The part is the small half of a compound gear in a servo's train. Heights are from the deck that it runs on.

- It turns on a fixed, greased steel pin of 1.195 mm at about 7,750 rpm, and carries 0.015 N m in a stall.
- A separate wheel, 0.6 mm wide, sits on it from 0.1 to 0.7 and must not slip. The wheel's hole is broached with eight tooth slots, 2.688 over the slots and 2.3 between them.
- It drives a 29-tooth wheel of module 0.3, 20°, shifted by -0.6, lying from 0.95 to 1.65 at 5.55 mm centres. The ratio is 29:8.
- The next gear on the same pin starts at 1.8. No teeth may rub on it or on the deck.
- Play on the pin adds to the servo's play, so keep it near 0.005 mm. Bores under 2 mm can't be reamed or ground here.
- Quantity: 3,000 a year.

Eight teeth are hobbed through the whole length, so the same teeth both drive the next wheel and key the pinion's own. Where that wheel sits, they are turned down to stubs of 2.7 mm, a 0.012 mm press in its hole. The full teeth, 3.26 mm across, form the shoulder that stops it.

A shift of +0.6 avoids undercut and brings the root to 2.01 mm, which leaves 0.405 mm over the bore. Bosses of 1.96 mm stand 0.1 mm beyond wheel and teeth, so only they touch the neighbours. The length of 1.75 mm gives 0.05 mm of end play.

The steel is 16MnCr5, case hardened for the teeth and the running bore. Since the 1.2 mm bore can't be reamed or ground, it is milled 0.01 mm under size and lapped to a graded pin after hardening. The lapping must wait until the wheel is pressed on: that press can close the bore by up to about 0.005 mm, which is all of its play.

CAD program (CadQuery, mm):

```python
"""First pinion. The pinion of compound gear 0, hobbed through its whole length"""

import math
import cadquery as cq

DECK = 21.8  # joint of top cover and middle case
LEAD_IN = 0.3  # chamfer of pilots, pins and seats
BREAK = 0.12  # of a thin wall, whose mate has the full lead-in


class Teeth:
    """Involute teeth as a hob cuts them; backlash thins each tooth."""

    def __init__(self, module, count, shift, tip_d, backlash):
        self.module = module
        self.count = count
        self.shift = shift
        self.tip_d = tip_d
        self.backlash = backlash

    @property
    def pitch_d(self):
        return self.module * self.count

    @property
    def root_d(self):
        return self.module * (self.count - 2.5 + 2 * self.shift)


class Mesh:
    """A pinion, the wheel that it drives, and that wheel's width."""

    def __init__(self, pinion, wheel, width):
        self.pinion = pinion
        self.wheel = wheel
        self.width = width


MODULE, SHIFT, PRESSURE_ANGLE, HOB_TIP_R = 0.3, 0.6, 20, 0.11  # of the whole train


def mesh(small, large, pinion_d, width, backlash):
    """The pinion is shifted out against undercut and for a rim over its bore, and topped to a land of a quarter module; the wheel is shifted in."""
    pinion = Teeth(MODULE, small, SHIFT, pinion_d, backlash / 2)
    wheel = Teeth(MODULE, large, -SHIFT, round(MODULE * (large + 2 - 2 * SHIFT), 2), backlash / 2)
    return Mesh(pinion, wheel, width)


MESHES = (
    mesh(7, 28, 2.94, width=0.6, backlash=0.03),
    mesh(8, 29, 3.26, width=0.7, backlash=0.03),
    mesh(9, 28, 3.58, width=1.2, backlash=0.02),
    mesh(9, 28, 3.58, width=2.3, backlash=0.015),
    mesh(11, 29, 4.2, width=4, backlash=0.015),
)
BOSS, END_PLAY = 0.1, 0.05  # each gear runs on a boss at both ends, so that its teeth rub on nothing
WHEEL_Z = [DECK + BOSS + sum(m.width + 2 * BOSS + END_PLAY for m in MESHES[:k]) for k in range(5)]
PINION_Z = [DECK, DECK, WHEEL_Z[2] - BOSS, WHEEL_Z[3] - BOSS]
PINION_TOP = [z + m.width + BOSS for z, m in zip(WHEEL_Z[1:], MESHES[1:])]
STUB = 0.3
BORE_A = 1.2
BORE_B = 1.6
PINION_BORES = (BORE_A, BORE_B, BORE_A, BORE_B)


def half_section(*corners):
    """The half section of a turned piece, through (radius, z) corners."""
    return cq.Workplane("XZ").polyline(corners).close()


def tooth_outline(teeth, tip_d):
    """A gear's outline out to tip_d, with a tooth on +X: involute flanks, and the fillets that the hob's round tips leave."""
    angle, pitch_r, step = math.radians(PRESSURE_ANGLE), teeth.pitch_d / 2, 2 * math.pi / teeth.count
    base_r, root_r, outer_r, nose = pitch_r * math.cos(angle), teeth.root_d / 2, tip_d / 2, HOB_TIP_R
    thickness = teeth.module * (math.pi / 2 + 2 * teeth.shift * math.tan(angle)) - teeth.backlash
    rise = root_r + nose - pitch_r

    def on_fillet(slope):
        across = -rise / math.tan(slope)
        x, y = pitch_r + rise - nose * math.sin(slope), across + nose * math.cos(slope)
        return math.hypot(x, y), (thickness / 2 - rise * math.tan(angle) + nose / math.cos(angle) + across) / pitch_r - math.atan2(y, x)

    def on_flank(r):
        roll = math.acos(base_r / r)
        return r, thickness / (2 * pitch_r) + math.tan(angle) - angle - math.tan(roll) + roll

    def place(r, turn, tooth, side=1):
        a = tooth * step + side * turn
        return r * math.cos(a), r * math.sin(a)

    root = [on_fillet(math.pi / 2 - (math.pi / 2 - angle) * k / 5) for k in range(6)]
    flank = [root[-1], *(on_flank(root[-1][0] + (outer_r - root[-1][0]) * (k / 5) ** 2) for k in range(1, 6))]
    outline = cq.Workplane("XY").moveTo(*place(*root[0], 0, -1))
    for tooth in range(teeth.count):
        outline = (
            outline
            .spline([place(*p, tooth, -1) for p in root])
            .spline([place(*p, tooth, -1) for p in flank])
            .threePointArc(place(outer_r, 0, tooth), place(*flank[-1], tooth))
            .spline([place(*p, tooth) for p in reversed(flank)])
            .spline([place(*p, tooth) for p in reversed(root)])
            .threePointArc(place(root_r, step / 2, tooth), place(*root[0], tooth + 1, -1))
        )
    return outline.close()


def pinion_profile(stage):
    """(radius, z) along the turned blank of pinion 0 to 3: lower boss, lead-in, seat of the wheel, teeth, upper boss."""
    teeth = MESHES[stage + 1].pinion
    boss, stub, tip = (teeth.root_d - END_PLAY) / 2, (teeth.pitch_d + STUB) / 2, teeth.tip_d / 2
    wheel, top = WHEEL_Z[stage] - PINION_Z[stage], PINION_TOP[stage] - PINION_Z[stage]
    shoulder = wheel + MESHES[stage].width
    return [(boss, 0), (boss, wheel - BOSS / 2), (stub, wheel + LEAD_IN / 2), (stub, shoulder), (tip, shoulder), (tip, top - BOSS), (boss, top - BOSS), (boss, top)]


stage = 0

teeth, profile, bore = MESHES[stage + 1].pinion, pinion_profile(stage), PINION_BORES[stage]
length = profile[-1][1]
blank = half_section((0, 0), *profile, (0, length)).revolve()
pinion = (
    tooth_outline(teeth, teeth.tip_d + END_PLAY)
    .extrude(length)
    .intersect(blank)
    .faces("<Z")
    .workplane(origin=(0, 0, 0))
    .cskHole(bore, bore + 2 * BREAK, 90)
)

result = pinion
```
